- Links a crank at a robot's shoulder to the tail of its elbow housing, so that both keep the same angle.
- Datum: the rod's mid-plane and its lower pivot.
- The pivots are parallel and 1,050 mm apart, exactly as far as shoulder and elbow.
- Each pivot has a matched taper roller pair, 68 mm outside and 42 mm wide, centred on the mid-plane. A 68 × 8 mm seal lies on one side and a 62 × 7 mm seal on the other.
- Each end works between cheeks 64 mm apart, in a space 112 mm across. The crank's space is open to the front, where the lower grease nipple swings, 60.5 mm from the pivot at its tip.
- Load: the crank's peak of 11 kN·m on a 660 mm radius, with the linkage up to 60° off square; either direction.
- Bearings must be greasable in place, in dust.
- Needed: 1,500 a year.

At 60° off square the lever shrinks to 330 mm, so the force is 11,000 / 0.33 = 33 kN, in tension or compression.

Ductile iron, sand-cast, gives eyes and shank in one piece. The mould parts on the mid-plane. Pockets from both sides leave an I-section 62 mm deep and 48 mm wide with a 14 mm web, about 1,560 mm². That is 21 MPa. Buckling sideways would take about π² × 170,000 × 184,000 / 1,050² = 280 kN.

The eyes are 104 mm across and 58 mm wide, which leaves 3 mm beside each cheek and 18 mm of wall round the bearing. Both are bored from the same side: 50 mm deep for the bearing and wide seal, then a step down to 62 mm. The step locates the bearing, and one set-up holds the centre distance. Each eye has an M6 thread and a 4 mm hole for grease.

CAD program (CadQuery, mm):

```python
"""Rod."""

import math
import cadquery as cq

LOWER_ARM = 1050
STOCK = 3  # machining stock on castings
DRAFT = 1.5
LEAD_IN = 0.8
PRESS = 0.04
BEARING_D = 68
SEAL_D = 62
ROD_HALF = 29
ROD_DEPTH, ROD_EYE = 62, 104


def shank_section(inset):
    """The outline of the shank, set in by inset."""
    flare = math.atan2(47 - ROD_DEPTH / 2, 72 - 14)
    end_x = 47 - inset * (math.tan(flare) + 1 / math.cos(flare))
    end_z = 14 + inset
    waist_x = ROD_DEPTH / 2 - inset
    waist_z = 72 - inset * math.tan(flare / 2)
    corners = [
        (end_x, end_z),
        (waist_x, waist_z),
        (waist_x, LOWER_ARM - waist_z),
        (end_x, LOWER_ARM - end_z),
        (-end_x, LOWER_ARM - end_z),
        (-waist_x, LOWER_ARM - waist_z),
        (-waist_x, waist_z),
        (-end_x, end_z),
        (end_x, end_z),
    ]
    return (
        cq.Sketch()
        .polygon(corners)
        .vertices("not (<Y or >Y)")
        .fillet(140 + inset)
        .reset()
        .vertices("<Y or >Y")
        .fillet(6 - inset)
        .reset()
    )


def pocket_section(length, inset):
    return (
        cq.Sketch()
        .rect(ROD_DEPTH - 19 - 2 * inset, length - 2 * inset)
        .vertices()
        .fillet(9 - inset)
        .reset()
    )


def pocket(start, end):
    """A pocket in the +Y side of the shank, narrowing to its floor."""
    length = end - start
    return (
        cq.Workplane("XZ", origin=(0, 0, (start + end) / 2))
        .placeSketch(
            pocket_section(length, 0).moved(cq.Location(cq.Vector(0, 0, -26))),
            pocket_section(length, 19 * math.tan(math.radians(6))).moved(
                cq.Location(cq.Vector(0, 0, -7))
            ),
        )
        .loft(ruled=True)
        .faces("<Y")
        .edges()
        .fillet(4)
    )


def nipple_port(at, out, depth):
    """Spotface, M6 thread and 4 mm drilling for a grease nipple, along X."""
    end = depth + 2.5
    profile = [
        (9, 0),
        (9, 8),
        (0, 8),
        (0, 3),
        (-depth, 3),
        (-depth, 2.5),
        (-end, 2.5),
        (-end - 0.5 / math.tan(math.radians(70)), 2),
        (-20, 2),
        (-20, 0),
    ]
    return (
        cq.Workplane("XY", origin=at)
        .polyline([(out * level, r) for level, r in profile])
        .close()
        .revolve(360, (0, 0, 0), (1, 0, 0))
    )


# Shank, drafted both ways from the parting
slope = 24 * math.tan(math.radians(DRAFT))
rod = (
    cq.Workplane("XZ")
    .placeSketch(
        shank_section(slope).moved(cq.Location(cq.Vector(0, 0, -24))),
        shank_section(0),
        shank_section(slope).moved(cq.Location(cq.Vector(0, 0, 24))),
    )
    .loft(ruled=True)
    .faces("<Y or >Y")
    .edges()
    .fillet(4)
)

for start, end in ((62, 130), (146, LOWER_ARM - 146), (LOWER_ARM - 130, LOWER_ARM - 62)):
    recess = pocket(start, end)
    rod = rod.cut(recess).cut(recess.mirror("XZ"))

# Eyes, cast with stock and faced to width
eye = (
    cq.Workplane("XY")
    .polyline([
        (0, ROD_HALF + STOCK),
        (ROD_EYE / 2 - 1, ROD_HALF + STOCK),
        (ROD_EYE / 2, 0),
        (ROD_EYE / 2 - 1, -ROD_HALF - STOCK),
        (0, -ROD_HALF - STOCK),
    ])
    .close()
    .revolve(360, (0, 0, 0), (0, 1, 0))
    .faces("<Y or >Y")
    .edges()
    .fillet(5)
    .intersect(cq.Workplane("XY").box(ROD_EYE + 8, 2 * ROD_HALF, ROD_EYE + 8))
)
for z in (0, LOWER_ARM):
    rod = rod.union(eye.translate((0, 0, z)))

# Bearing bore with its lead-in, and the seal bore behind it
bearing_r = (BEARING_D - PRESS) / 2
bore = (
    cq.Workplane("XY")
    .polyline([
        (0, ROD_HALF + 1),
        (bearing_r + LEAD_IN, ROD_HALF + 1),
        (bearing_r + LEAD_IN, ROD_HALF),
        (bearing_r, ROD_HALF - LEAD_IN),
        (bearing_r, ROD_HALF - 50),
        (SEAL_D / 2, ROD_HALF - 50),
        (SEAL_D / 2, -ROD_HALF - 1),
        (0, -ROD_HALF - 1),
    ])
    .close()
    .revolve(360, (0, 0, 0), (0, 1, 0))
)
for z in (0, LOWER_ARM):
    rod = rod.cut(bore.translate((0, 0, z)))

# Grease nipples
rod = rod.cut(nipple_port((50, 0, 0), 1, 8))
rod = rod.cut(nipple_port((-45, 0, LOWER_ARM), -1, 7))

result = rod
```
